Until a gear motor is plugged in, its connector pins need a cover against knocks and dust. The fitter pulls it off by hand, and may put it back when the drive goes into store.

Datum is the face of the foam gasket on the connector's mouth. Gasket and rim behind it are 73 x 43 mm with 4 mm corners; the gasket is 3 mm thick, and the cast rim behind it stands 4 mm clear of the wider housing. In front of the datum the pin insert's shroud, 50 x 33 mm, stands 10 mm proud. The heads of the insert's four screws, which lie within 62.6 x 32.6 mm, stand 0.9 mm proud. The arms of a latch lever pass on both sides, 76.2 mm apart.

There is no load but the hand. It must stay on in transport and leave the paint unmarked. Quantity: 20,000 a year.

A cap that is pushed on and pulled off wants a soft, springy plastic that won't scratch paint: LDPE, injection moulded, with a 1.2 mm wall, but 0.8 mm on the skirt's short sides.

The skirt reaches 6.8 mm back, past the 3 mm gasket and on to 3.8 mm of solid rim, because foam alone would not hold it. It is 0.6 mm larger than the rim at its open end, so it goes on easily. Eight small ribs on the long sides, near the corners, take up the play between those sides and spring about 0.3 mm onto the rim. They give the grip, so the skirt itself can stay loose and tolerant of paint thickness.

In front, a nose 65 x 35 mm inside and 10.4 mm deep clears the shroud by 0.4 mm. Outside, the cap is 75.2 mm wide, which passes between the lever's arms with 0.5 mm to spare on each side, or 0.3 mm on one side if the cap is pushed hard over on the rim. This is why the skirt's short sides are thinner and carry no ribs. At 1.2 mm, with four of the ribs on them, the cap would be 76.0 mm wide when free and just pass; but on the rim the ribs would push each short side out by about 0.3 mm, to 76.6 mm in all, and the skirt would rub on the arms by 0.2 mm a side. The walls have 1.5 to 2 degrees of draft.

The model, in CadQuery:

```python
"""Protective cap."""

import cadquery as cq

MOUTH = (73, 43)


def turned(points):
    """A section of (radius, z) points, revolved about z."""
    return cq.Workplane("XZ").polyline(points).close().revolve(360, (0, 0, 0), (0, 1, 0))


def shaft(outline):
    return turned([(0, outline[0][1]), *outline, (0, outline[-1][1])])


CAP_WALL, CAP_SKIRT, CAP_NOSE, CAP_PLAY = 1.2, 6.8, 11.6, 0.6
CAP_SIDE = 0.8  # wall of the skirt's short sides, which pass between the latch lever's arms


def hull(grow):
    """The skirt and nose of the cavity, grown by a wall."""
    skirt = (
        cq.Workplane("XY", origin=(0, 0, -CAP_SKIRT))
        .sketch()
        .rect(MOUTH[0] + CAP_PLAY + 2 * min(grow, CAP_SIDE), MOUTH[1] + CAP_PLAY + 2 * grow)
        .vertices()
        .fillet(4 + grow)
        .finalize()
        .extrude(CAP_SKIRT + grow, taper=1.5)
    )
    nose = (
        cq.Workplane("XY")
        .sketch()
        .rect(65 + 2 * grow, 35 + 2 * grow)
        .vertices()
        .fillet(2 + grow)
        .finalize()
        .extrude(CAP_NOSE - CAP_WALL + grow, taper=2)
        .faces(">Z")
        .edges()
        .fillet(0.8 + grow)
    )
    return skirt.union(nose)


cap = hull(CAP_WALL).cut(hull(0))

rib = shaft([(0.3, -CAP_SKIRT), (0.7, 0.9 - CAP_SKIRT), (0.8, 0.5)]).val()
for pitch in ((MOUTH[0] - 16, MOUTH[1] + 0.8), (MOUTH[0] - 28, MOUTH[1] + 0.8)):  # ribs on the long sides, by the corners, spring 0.3 onto the mouth
    cap = cap.union(cq.Workplane("XY").rarray(*pitch, 2, 2).eachpoint(lambda loc: rib.moved(loc)))

result = cap
```
